- Holds the folded slack of a drone's wing looms above its autopilot, and keeps any pull on them off the autopilot's plugs.
- Datum: top of a 3 mm plywood deck, z 0; x from the middle, y aft from the autopilot's centre.
- Deck: four M3 nuts at x ±26, y ±51.
- Autopilot: 44 x 84, top at z 21; a raised block reaches z 29 between y -23 and 7.
- Its plugs stand in a row at y 37, within x ±18, and reach z 32. They must be fitted and pulled from above.
- A radio and a receiver stand on the deck beside it, from x ±27 outward, between y -39 and 11. The radio's aerial runs on to y 63 at x 39, below z 10.
- Ceiling: z 69. The folded looms need 25 mm of height.
- Load: a 20 N tug along the looms.
- 120 needed yearly, for use from -10 to 40 °C.

The tray must bridge the autopilot, stay open over its plugs and anchor the looms. I sinter it in PA12 as one piece: a plate on four posts.

The plate is 76 x 112 and 1.2 mm thick, with its underside at z 32. That clears the raised block by 3 mm and leaves 35.8 mm above for the looms. A notch 39 mm wide, open to the rear from y 26, leaves the plugs free. Walls along both sides stand 8.8 mm above the plate and keep the folds on it. Two slots at y 4 take a cable tie, which holds the looms ahead of the plugs.

The posts are 8.6 mm across and stand 4.7 mm clear of the autopilot's ends. Each is bored 6.4 mm from the top, so a short M3 x 8 screw seats 3 mm above the deck. A 20 N tug puts 5 N on each post at 32 mm, under 4 MPa in its hollow section.

CAD program (build123d, mm):

```python
"""Loom tray. It stands on the deck, over the autopilot, and is open over the outputs and their plugs. The slack of the wing's looms folds on it,
and a tie through its slots keeps their pull off the plugs. The deck's top is at z 0, and the autopilot's centre at y 94, not 0."""

from build123d import *

SIDES = (1, -1)  # left, right
PLY = 3
FIT = 0.2  # added to the radius of the screw holes
M3_HOLE = 3.4
DECK_Z = 188
AUTOPILOT_Y = 94
LOOM_TRAY, LOOM_TRAY_Z, LOOM_TRAY_POSTS = (76, 112, 1.2), 223, (52, 102)
LOOM_NOTCH, LOOM_TIE, LOOM_TIE_Y = (39, 120), (27, 5.2, 2.5, 1), 98  # width and front of the notch over the outputs; the tie's inner width and height, and its strap


def block(xs, ys, zs):
    """A box between two values on each axis."""
    low = [min(v) for v in (xs, ys, zs)]
    return Solid.make_box(*(max(v) - min(v) for v in (xs, ys, zs)), Plane(low))


def corners(pitch, y=0):
    return [(s * pitch[0] / 2, y + t * pitch[1] / 2) for t in (-1, 1) for s in SIDES]


LOOM_POSTS = corners(LOOM_TRAY_POSTS, AUTOPILOT_Y)

(wide, long, thick), high = LOOM_TRAY, LOOM_TRAY_Z - DECK_Z - PLY
(notch, notch_y), (loop, _, strap, strap_t) = LOOM_NOTCH, LOOM_TIE
with BuildPart() as piece:
    with BuildSketch(Plane.XY.offset(high)):
        with Locations((0, AUTOPILOT_Y)):
            RectangleRounded(wide, long, 3)
        with Locations((0, notch_y + long / 2)):
            RectangleRounded(notch, long, 3, mode=Mode.SUBTRACT)
        with Locations(*[(s * (loop / 2 + strap_t), LOOM_TIE_Y) for s in SIDES]):
            Rectangle(2 * strap_t, strap + 1, mode=Mode.SUBTRACT)
    extrude(amount=thick)
    add([block((s * wide / 2, s * (wide / 2 - thick)), (LOOM_POSTS[0][1] + 6, LOOM_POSTS[-1][1] - 6), (high, high + 10)) for s in SIDES])
    with Locations(*LOOM_POSTS):
        Cylinder(4.3, high, align=(Align.CENTER, Align.CENTER, Align.MIN))
    with Locations(*[(x, y, high + thick) for x, y in LOOM_POSTS]):
        CounterBoreHole(M3_HOLE / 2 + FIT, 3.2, high + thick - PLY)

result = piece.part
```
